- The part turns a robot wrist's tilt reducer, driven by a pinion at right angles.
- Datum: the apex of the pair, measured along the wheel's axis.
- Pinion: 20 teeth, module 3, face 14 mm. Reduction 1.7.
- Reducer shaft: its end stands at 37 mm, with an M8 thread in it. It is splined to 51 mm (20 mm major diameter, module 0.8, 23 teeth) and has a shoulder at 60 mm.
- The housing is 112 mm across inside.
- Another gear spins on the pinion's axis, in front of the wheel. It reaches 29 mm from the apex toward it, 25 mm off the wheel's axis.
- Peak torque 78 N m at 1,020 rpm, running in grease.
- No grinding of hardened teeth.
- Quantity: 3,000 a year.

A reduction of 1.7 from 20 teeth asks for 34. At module 3 the wheel is 105 mm over its tips and keeps 3.5 mm from the housing.

It is turned from 16MnCr5, the spline is broached, and the teeth are milled and then case-hardened. The gaps are cut 0.08 mm wide for the distortion, as the flanks can't be ground.

The front is hollowed to a flat floor at 36 mm. That clears the neighbouring gear by 7 mm and makes room for a clamping washer. An 8 mm web joins the rim to a 40 mm hub, which runs back to the shaft's shoulder at 60 mm.

The floor stands 1 mm proud of the shaft's end. The M8 screw so pulls the washer onto the hub and not onto the shaft, and clamps the wheel against the shoulder. The spline carries the 78 N m: 8.3 kN shared by 23 teeth over 14 mm.

The model, in FreeCAD:

```python
"""J5 bevel wheel."""

import FreeCAD as App
import Part
from FreeCAD import Vector
from math import acos, atan2, cos, hypot, pi, radians, sin, tan

GRIP = 0.01
SPLINES = {15: (0.5, 6), 20: (0.8, 9), 30: (0.6, 8), 45: (1, 10)}
WHEEL_SPLINE = (20, 14)


class Bevel:
    def __init__(self, module, teeth, mate, face, hub, back):
        self.module = module
        self.teeth = teeth
        self.mate = mate
        self.face = face
        self.hub = hub
        self.back = back  # from the apex to the hub's end


J5_WHEEL = Bevel(3, 34, 20, 14, 40, 60)
BACKLASH = 0.16  # of every pair; it covers the quench. The shop has no gear grinder, so the hardened flanks are only polished


def spline_teeth(d):
    return round(d / SPLINES[d][0]) - 2


def spline_bore(d):
    """The minor diameter of a splined hub."""
    return d - 3 * SPLINES[d][0]


WHEEL_SEAT = 37


def stairs(steps, way, start=0, chamfer=0.5):
    """(radius, z) along turned steps, with a lead-in on each edge; way is 1 outside and -1 in a bore."""
    points = []
    for k, (d, end) in enumerate(steps):
        r, broken = d / 2, d / 2 - way * chamfer
        first = d and (k == 0 or way * (d - steps[k - 1][0]) > 2 * chamfer)
        last = d and (k == len(steps) - 1 or way * (d - steps[k + 1][0]) > 2 * chamfer)
        points += [(broken, start), (r, start + chamfer)] if first else [(r, start)]
        points += [(r, end - chamfer), (broken, end)] if last else [(r, end)]
        start = end
    return points


def section(outer, inner):
    points = [Vector(r, 0, z) for r, z in outer + inner[::-1]]
    return Part.Face(Part.makePolygon(points + points[:1]))


def gap_angle(module, teeth, r, backlash):
    """Half the angle of a tooth gap of a 20 degree involute gear, at the radius r."""
    pitch = module * teeth / 2
    pressure = acos(min(pitch * cos(radians(20)) / r, 1))
    return (pi * module + backlash) / (4 * pitch) + tan(pressure) - pressure - tan(radians(20)) + radians(20)


def gap_flank(module, teeth, backlash=BACKLASH):
    """Half a tooth gap: (radius, angle from the gap's middle), from the root to past the tip."""
    pitch = module * teeth / 2
    base, root, tip = pitch * cos(radians(20)), pitch - 1.25 * module, pitch + 1.1 * module
    start = max(base, root + 0.2 * module)
    return [(r, gap_angle(module, teeth, r, backlash)) for r in (root, start, (start + tip) / 2, tip)]


def gap_face(flank, point):
    """A tooth gap, from a flank and the point that a radius and an angle stand for."""
    left, right = ([point(r, way * a) for r, a in flank] for way in (1, -1))
    curves = [
        Part.LineSegment(left[0], left[1]),
        Part.Arc(left[1], left[2], left[3]),
        Part.LineSegment(left[3], right[3]),
        Part.Arc(right[3], right[2], right[1]),
        Part.LineSegment(right[1], right[0]),
        Part.LineSegment(right[0], left[0]),
    ]
    return Part.Face(Part.Wire([curve.toShape() for curve in curves]))


def around(shape, count, phase):
    """Copies of a shape, evenly spaced round z."""
    return [shape.rotated(Vector(0, 0, 0), Vector(0, 0, 1), 360 * (k + phase) / count) for k in range(count)]


def grooves(flank, count, start, end, phase):
    """Straight grooves of one profile, evenly spaced round z."""
    face = gap_face(flank, lambda r, a: Vector(r * cos(a), r * sin(a), start))
    return around(face.extrude(Vector(0, 0, end - start)), count, phase)


def hub_flank(d):
    """Half the room that a splined hub has for one tooth of its shaft."""
    module, teeth = SPLINES[d][0], spline_teeth(d)
    return [(r, pi / teeth - gap_angle(module, teeth, r, 0)) for r in (d / 2 - 2 * module, spline_bore(d) / 2, d / 2 - 0.75 * module, (d + GRIP) / 2)]


def hub_spline(d, start, end):
    return grooves(hub_flank(d), spline_teeth(d), start, end, 0)


def bevel_cone(gear):
    """Pitch angle, cone distance, and the small end's share of the large end."""
    distance = gear.module * hypot(gear.teeth, gear.mate) / 2
    return atan2(gear.teeth, gear.mate), distance, 1 - gear.face / distance


def on_back_cone(gear, height, share=1):
    """(radius, z) of a point so far above the pitch cone; the apex is the origin."""
    cone, distance, _ = bevel_cone(gear)
    return share * (distance * sin(cone) + height * cos(cone)), share * (distance * cos(cone) - height * sin(cone))


def bevel_flank(gear):
    """Half a gap at the large end, after Tredgold: (height above the pitch cone, half width)."""
    teeth = gear.teeth / cos(bevel_cone(gear)[0])
    return [(r * cos(a) - gear.module * teeth / 2, r * sin(a)) for r, a in gap_flank(gear.module, teeth)]


def bevel_gaps(gear):
    def end(share):
        def point(h, w):
            r, z = on_back_cone(gear, h, share)
            return Vector(r, w * share, z)

        return gap_face(bevel_flank(gear), point).OuterWire

    gap = Part.makeLoft([end(bevel_cone(gear)[2] - 0.03), end(1.03)], True, True)
    return around(gap, gear.teeth, 0.5)


def bevel_rim(gear):
    """A bevel gear's blank from the tip of the small end over the large end to the hub."""
    small, heel = bevel_cone(gear)[2], on_back_cone(gear, -2 * gear.module)
    return [on_back_cone(gear, gear.module, small), on_back_cone(gear, gear.module), heel, (gear.hub / 2, heel[1])]


def bevel_dish(gear, floor):
    """The hollow in front of the teeth, down to the face at z = floor."""
    small = bevel_cone(gear)[2]
    tip, root = on_back_cone(gear, gear.module, small), on_back_cone(gear, -1.4 * gear.module, small)
    if floor > root[1]:
        return [root, (root[0], floor)]
    return [(tip[0] + (root[0] - tip[0]) * (floor - tip[1]) / (root[1] - tip[1]), floor)]


J5_WHEEL_BLANK = ([*bevel_rim(J5_WHEEL)[:3], (42, 44), (J5_WHEEL.hub / 2, 44), (J5_WHEEL.hub / 2, J5_WHEEL.back)],
                  [*bevel_dish(J5_WHEEL, WHEEL_SEAT - 1), *stairs([(spline_bore(WHEEL_SPLINE[0]), J5_WHEEL.back)], -1, WHEEL_SEAT - 1)])


def bevel_gear(gear, blank, features):
    part = section(*blank).revolve(Vector(0, 0, 0), Vector(0, 0, 1), 360)
    return part.cut(bevel_gaps(gear)).cut(features).removeSplitter()


result = bevel_gear(J5_WHEEL, J5_WHEEL_BLANK, hub_spline(WHEEL_SPLINE[0], 0, J5_WHEEL.back))
Part.show(result)
```
